This bar joins a microplate frame to its linear guide and drive belt. Datum: x=0 mid-width, y=0 at the guide blocks' front faces, y back, z=0 at the lowest level allowed; mm throughout.

Two blocks, 20 high and 28.9 long, sit at x=±27, z=13.5. Each has M3 threads 5 either side of its middle, at z=6 and z=21. The frame, 6 thick, lies at z=4.5 with its back edge at y=-5.5; it takes M3 screws at x=±37 and 3 mm dowels at x=±26, all y=-13. The belt clamp bears at y=8, with M3 screws at x=±5.5, z=3.5, through a slit reaching from z=-0.5 to 7.5. Behind y=0 the bar runs in a channel, z=-0.5 to 26.5.

Plate, frame and a pressing hand put 10 N at y=-86; the belt pulls 26 N. The plate must stay level without adjustment. Salt buffer drips on it. 200 a year.

Screws in clearance holes would let the plate tilt, so the back of the bar has shoulders above and below the blocks, 1.5 mm high and 20.05 mm apart. The blocks' steel bodies, without the end caps, span 73 mm, so 0.05 mm of play is 0.7 mrad.

I mill it from 6061 flat bar, back first, and anodise it against the buffer. It is 84 mm wide and 5.5 mm thick.

The frame hides the blocks' lower threads, so only the upper four are used. They are the right ones: 10 N at 86 mm pulls the top away, and over 17.5 mm that is 49 N, or 12 N a screw.

The frame rests on a ledge 4.5 mm thick, located by pressed dowels. At its root the stress is about 3 MPa. A front face left flat at y=-5.5 would have no gap to the frame's back edge, and an error of a few hundredths would keep the frame off its dowels. So that face is cut back by 0.2 mm, to y=-5.3, from the ledge up to z=11. A tongue 22 mm wide and 6.5 mm high passes the slit to the clamp, with 7.5 mm of thread. The lower shoulder is cut away beside it, and a notch between the blocks saves weight.

The model, in build123d:

```python
"""Carrier bar. Stands on z = 0, with its back against the guide blocks at y = 0. Shoulders above and below the blocks hold the plate level."""

from functools import cache
from build123d import *

PITCH = {3: 0.5, 4: 0.7, 6: 1, 10: 1, 12: 1}  # ISO 261; M10 and M12 are fine
CLEAR = {3: 3.4, 4: 4.5}  # ISO 273, medium
DRILL_POINT = 0.3  # length of a 118 degree point, in diameters
PRESS = -0.03
PIN_D = 3
LEAD_IN = 0.5
BLOCK_WIDE = 20
BLOCK_ACROSS = 15
SHORT_BLOCK_ALONG = 10
BLOCK_SUNK = 1.5
GUIDE_PLAY = 0.05
BLOCK_GROOVE = BLOCK_WIDE + GUIDE_PLAY
RAIL_Z = 106
BLOCK_X = (-27, 27)
CLAMP_FRONT = 8
FRAME_Z = 97
BAR_WIDE, BAR_T, BAR_BOTTOM, BAR_TOP, BAR_LEDGE = 84, 5.5, 92.5, 118, 20
BAR_NOTCH = (26, 10, 6.5)  # between the lugs on the two blocks: wide, deep, radius
BAR_RELIEF = 36  # between the two lower shoulders, beside the tongue
FRAME_GAP = (0.2, 6.5)  # behind the frame's back edge, so that only the dowels place it: deep, high
TONGUE_WIDE, TONGUE_TOP, CLAMP_SCREW_X, CLAMP_SCREW_Z = 22, 99, (-5.5, 5.5), 96
FRAME_SCREW_X, FRAME_DOWEL_X, FRAME_FIX_Y = (-37, 37), (-26, 26), -13
BAR_SCREW_X = [x + a * SHORT_BLOCK_ALONG / 2 for x in BLOCK_X for a in (-1, 1)]
BAR_SCREW_Z = RAIL_Z + BLOCK_ACROSS / 2
X, Y, Z = Vector(1, 0, 0), Vector(0, 1, 0), Vector(0, 0, 1)


def at(point, up=Z, along=None):
    """A place whose z points along up, and its x along along."""
    up = Vector(up)
    return Location(Plane(origin=point, z_dir=up, x_dir=along or (Y if abs(up.X) > 0.9 else X)))


def rect(x0, x1, y0, y1, r=0):
    """The corners of a rectangle, each with its radius."""
    return [(x0, y0, r), (x1, y0, r), (x1, y1, r), (x0, y1, r)]


def symmetric(half):
    """The corners at +x, and their mirror images."""
    return half + [(-x, y, r) for x, y, r in half[::-1]]


def outline(corners):
    """A face from corners (x, y, radius)."""
    if sum(a[0] * b[1] - b[0] * a[1] for a, b in zip(corners, corners[1:] + corners[:1])) < 0:
        corners = corners[::-1]
    with BuildSketch() as face:
        Polygon(*[c[:2] for c in corners], align=None)
        for x, y, r in corners:
            if r:
                fillet(face.vertices().sort_by_distance((x, y, 0))[0], r)
    return face.sketch


@cache
def turned(*profile):
    """A solid of revolution about z from (radius, z) corners."""
    with BuildPart() as solid:
        with BuildSketch(Plane.XZ):
            Polygon(*profile, align=None)
        revolve(axis=Axis.Z)
    return solid.part


def seat(d, depth):
    """A drilled or reamed hole with a lead-in, for a pin, magnet or pilot."""
    return turned((0, 0), (d / 2 + LEAD_IN, 0), (d / 2, -LEAD_IN), (d / 2, -depth), (0, -depth - DRILL_POINT * d))


def tap_drill(d, depth):
    """Diameter and depth of the hole under a blind thread."""
    return round(d - PITCH[d], 2), depth + 3 * PITCH[d]


def tapped(d, depth):
    """A blind thread at its major diameter, and the drilled hole below it."""
    core, deep = tap_drill(d, depth)
    return turned((0, 0), (d / 2, 0), (d / 2, -depth), (core / 2, -depth), (core / 2, -deep), (0, -deep - DRILL_POINT * core))


def cut(tool, places):
    with Locations(*places):
        add(tool, mode=Mode.SUBTRACT)


def through(d, spots, z=0):
    """Through holes along z."""
    with Locations(*[(x, y, z) for x, y in spots]):
        Hole(d / 2)


CLAMP_THREAD, BAR_HIGH = 7.5, BAR_TOP - BAR_BOTTOM
BAR_HALF = [(BAR_WIDE / 2, 0, 0), (BAR_WIDE / 2, BAR_HIGH, 0), (BAR_NOTCH[0] / 2, BAR_HIGH, 0), (BAR_NOTCH[0] / 2, BAR_HIGH - BAR_NOTCH[1], BAR_NOTCH[2])]
BAR_OUTLINE = symmetric(BAR_HALF)
BAR_SHOULDERS = [RAIL_Z - BAR_BOTTOM + a * BLOCK_GROOVE / 2 for a in (-1, 1)]

with BuildPart() as bar:
    extrude(Plane.XZ.offset(-BLOCK_SUNK) * outline(BAR_OUTLINE), amount=BLOCK_SUNK + BAR_T)
    with BuildSketch(Plane.XZ):
        add(outline(rect(-BAR_WIDE / 2, BAR_WIDE / 2, *BAR_SHOULDERS)))
        add(outline(rect(-BAR_RELIEF / 2, BAR_RELIEF / 2, 0, BAR_SHOULDERS[0])))
    extrude(amount=-BLOCK_SUNK, mode=Mode.SUBTRACT)
    Box(BAR_WIDE, BAR_LEDGE, FRAME_Z - BAR_BOTTOM, align=(Align.CENTER, Align.MAX, Align.MIN))
    with Locations((0, FRAME_GAP[0] - BAR_T, FRAME_Z - BAR_BOTTOM)):
        Box(BAR_WIDE, BAR_LEDGE, FRAME_GAP[1], align=(Align.CENTER, Align.MAX, Align.MIN), mode=Mode.SUBTRACT)
    Box(TONGUE_WIDE, CLAMP_FRONT, TONGUE_TOP - BAR_BOTTOM, align=(Align.CENTER, Align.MIN, Align.MIN))
    through(3, [(x, FRAME_FIX_Y) for x in FRAME_SCREW_X])
    cut(seat(PIN_D + PRESS, FRAME_Z - BAR_BOTTOM), [(x, FRAME_FIX_Y, FRAME_Z - BAR_BOTTOM) for x in FRAME_DOWEL_X])
    with Locations(*[at((x, 0, BAR_SCREW_Z - BAR_BOTTOM), Y) for x in BAR_SCREW_X]):
        Hole(CLEAR[3] / 2)
    cut(tapped(3, CLAMP_THREAD), [at((x, CLAMP_FRONT, CLAMP_SCREW_Z - BAR_BOTTOM), Y) for x in CLAMP_SCREW_X])

result = bar.part
```
